A robotic mower climbs wet grass at 25° on two driven wheels, and this is the part that grips. The polypropylene wheel body is 40 mm wide, with a rim that tapers from 84 to 83.5 mm radius and drops to about 82.5 mm over the last 3 mm at each face. Twenty-four ribs across the rim, 2.4 to 3 mm wide and 31 mm long, stand about 3 mm high. The axle runs 102 mm above the ground, which fixes the outer radius. Each wheel carries up to 50 N and is driven with up to 6.5 N m, either way. It meets sun, soil and paving; 40,000 a year.

Grip on wet turf comes from points that sink in, and the drive must not peel the rubber off its rim. TPE is moulded straight over the wheel body: it can bond to polypropylene, needs no glue and is injected like any plastic.

The band is 8 mm thick, to a 92 mm radius. From it two rows of 24 spikes rise 10 mm to the 102 mm that the axle height asks for. They taper from 9 mm wide at the root to 2.4 mm at the tip, to enter the turf. The rows are staggered by half a pitch, so a spike lands every 7.5°.

The rim's ribs key into the band. At 6.5 N m each takes about 3 N, so the bond is not relied on alone. The band also laps the steps at both faces, which holds it sideways. The parting line zigzags between the rows. The mould opens along the axle, and the spikes' taper from root to tip gives no draft that way: plain flanks would run parallel to the pull over up to 11 mm, and drag. So each flank leans by 1°, and a spike narrows toward the nearer face of the wheel: by 0.2 mm a side over the 11 mm at its root, and by 0.1 mm at its tip.

CAD program (CadQuery, mm):

```python
"""Tread. The axle lies along Z, and z = 0 is the wheel's inner face; AXLE_Z, the axle's height, is the radius at the spikes' tips."""

import math
import cadquery as cq

AXLE_Z = 102
DRAFT = math.tan(math.radians(1))
TYRE_W = 40
TYRE_R = 92
RIM_R = 84
RING_R = (79, 82.6)
SPIKES = 24


def pattern(shape, count, start=0.0):
    return cq.Workplane("XY").polarArray(0, start, 360, count).eachpoint(shape)


def wheel_keys():
    x0, x1, half = RIM_R - 2, RIM_R + 2.5, 1.2
    root, tip = 3, TYRE_W - 6
    more = 0.6 * DRAFT * (tip - root)
    key = (
        cq.Workplane("XY", origin=((x0 + x1) / 2, 0, root))
        .rect(x1 - x0 + 2 * more, 2 * (half + more))
        .workplane(offset=tip - root)
        .rect(x1 - x0, 2 * half)
        .loft(ruled=True)
    )
    return pattern(key.val(), SPIKES)


def spike():
    """A spike of the row along the inner face; it narrows toward that face, as draft for a mould that opens along the axle."""
    ends = []
    for r, w, z0, z1 in ((TYRE_R - 2, 5, 0.6, 12), (TYRE_R + 6, 3, 1.1, 10), (AXLE_Z, 1.2, 2.2, 8.2)):
        less = DRAFT * (z1 - z0)
        points = [(r, less - w, z0), (r, w - less, z0), (r, w, z1), (r, -w, z1)]
        ends.append(cq.Wire.makePolygon([cq.Vector(*p) for p in points], close=True))
    return cq.Solid.makeLoft(ends, True)


tread = (
    cq.Workplane("XZ")
    .polyline([
        (RIM_R - 1.6, 0), (TYRE_R - 1.2, 0), (TYRE_R - 0.4, 0.8), (TYRE_R, TYRE_W / 2), (TYRE_R - 0.4, TYRE_W - 0.8), (TYRE_R - 1.2, TYRE_W),
        (RING_R[1], TYRE_W),
        (RING_R[1], TYRE_W - 3), (RIM_R - 0.5, TYRE_W - 3), (RIM_R, 3), (RIM_R - 1.5, 3),
    ])
    .close()
    .revolve(360, (0, 0, 0), (0, 1, 0))
)
inner_row = pattern(spike(), SPIKES, 180 / SPIKES)
outer_row = pattern(spike().mirror("XY", (0, 0, TYRE_W / 2)), SPIKES)

result = (
    tread
    .union(inner_row.add(outer_row), clean=False)
    .cut(wheel_keys(), clean=False)
)
```
